- Front cover for the nose of a crawling inspection robot. It protects a small lamp board and the camera's lens from knocks.
- Origin: the lens axis, in the plane of the board's back; sizes in mm, upward positive.
- Board: 21 wide, from 5.4 below the lens to 7.5 above, 1 thick, corners of 2.1 radius.
- Lens: Ø6, stands 3.5 forward of the origin plane.
- Four lamps on the board: 4.8 either side at 1.4 below, and 2.3 either side at 5.4 above.
- Two M2 × 6 pan-head screws, heads Ø4, 7.8 either side at 2.6 above. They also hold the board, and thread into metal behind it.
- Lamp light must not reach the lens from inside.
- Dry, dusty spaces; 10 a year.

Ten a year do not pay for a mould, so the bezel is printed from black nylon powder; the black also keeps stray lamp light down.

It is a tray over the board, with 1 mm walls and 0.2 mm play. It is 4.5 mm deep, so its face stands 1 mm ahead of the lens and takes a head-on knock first. The front is 1.7 mm thick with rounded edges.

Two bosses of 5.6 mm reach down to the board round the screws, so tightening clamps board and bezel together without bending the front. The heads sink into 4.4 mm counterbores, 1.7 mm deep. From there the M2 × 6 screws pass boss and board and leave 3.2 mm for the thread.

The lens has a 6.6 mm hole and each lamp one of 2.4 mm, all slightly flared outward. Behind the front the tray is open from the lamps to the lens's barrel, so by itself it would let lamp light pass the 0.3 mm gap round the barrel and reach the lens. A black silicone sleeve closes the gap. It is cut 2.2 mm long from tube of 6 mm inside and 8 mm outside, and pushed over the barrel before the bezel goes on; the front squeezes it to 1.8 mm against the board. A printed collar would be too stiff for this: an error of 0.2 mm in the print would leave a slit under it or hold the bosses off the board. The sleeve takes up that error and is still squeezed by 0.2 mm. Beside the holes of the two lower lamps the front keeps 0.5 mm for it to bear on. Squeezed, it is 8.4 mm across and ends 0.8 mm from the centres of these lamps, so the board's designer is asked to make them 1.6 × 0.8 mm at most, with the long side upright. How dark it keeps the lens is to be tested.

CAD program (CadQuery, mm):

```python
"""Bezel. A tray over the light board. It stands on the board round the two screws, and has a flared hole for the lens and for each lamp.
The origin lies 14 mm below the lens axis, in the plane of the board's back; x is sideways, y upward and z forward."""

import cadquery as cq

LEAD_IN, CUTTER_R = 0.3, 2.1  # flare of the lens and lamp holes; radius of the board's corners
LEG_T = 2.5
ARM_LEG_Z = 19
ARM_Z = ARM_LEG_Z + LEG_T
HEAD_X = (17.5, 30)
HEAD_HALF = 10.5
CAMERA_W = 10
LENS_Z = ARM_LEG_Z - CAMERA_W / 2
LIGHT_T, LIGHT_LOW, LIGHT_HOLE, LIGHT_SCREW_Y, LIGHT_SCREW_Z = 1, 8.6, 6.6, 7.8, 16.6
LIGHT_SCREWS = [(LIGHT_SCREW_Y, LIGHT_SCREW_Z), (-LIGHT_SCREW_Y, LIGHT_SCREW_Z)]
BEZEL_X, BEZEL_T, BEZEL_WALL, BEZEL_PLAY = 34.5, 1.7, 1, 0.2  # covers the light board and stands ahead of the lens
BEZEL_BOSS_D, BEZEL_SINK_D, LAMP_HOLE = 5.6, 4.4, 2.4
LAMPS = [(-4.8, 12.6), (-2.3, 19.4), (2.3, 19.4), (4.8, 12.6)]
CLEAR = {2: 2.2, 3: 3.4}


def rods(points, d, z0, z1):
    """Cylinders along z."""
    return cq.Workplane("XY", origin=(0, 0, z0)).pushPoints(points).circle(d / 2).extrude(z1 - z0)


def light_outline(play=0.0):
    return (
        cq.Sketch()
        .push([(0, (LIGHT_LOW + ARM_Z) / 2)])
        .rect(2 * (HEAD_HALF + play), ARM_Z - LIGHT_LOW + 2 * play)
        .reset()
        .vertices()
        .fillet(CUTTER_R + play)
    )


depth = BEZEL_X - HEAD_X[1]
# the front squeezes a silicone sleeve, 6 x 8 x 2.2, against the board round the lens
cavity = cq.Workplane("XY").placeSketch(light_outline(BEZEL_PLAY)).extrude(depth - BEZEL_T)
bezel = (
    cq.Workplane("XY")
    .placeSketch(light_outline(BEZEL_PLAY + BEZEL_WALL))
    .extrude(depth)
    .faces(">Z")
    .edges()
    .fillet(BEZEL_WALL)
    .cut(cavity)
    .union(rods(LIGHT_SCREWS, BEZEL_BOSS_D, LIGHT_T, depth - BEZEL_T))
    .faces(">Z")
    .workplane(origin=(0, 0, depth))
    .pushPoints(LIGHT_SCREWS)
    .cboreHole(CLEAR[2] + 0.2, BEZEL_SINK_D, BEZEL_T)
)
for d, points in ((LIGHT_HOLE, [(0, LENS_Z)]), (LAMP_HOLE, LAMPS)):
    bezel = bezel.pushPoints(points).cskHole(d, d + 2 * LEAD_IN, 60)

result = bezel
```
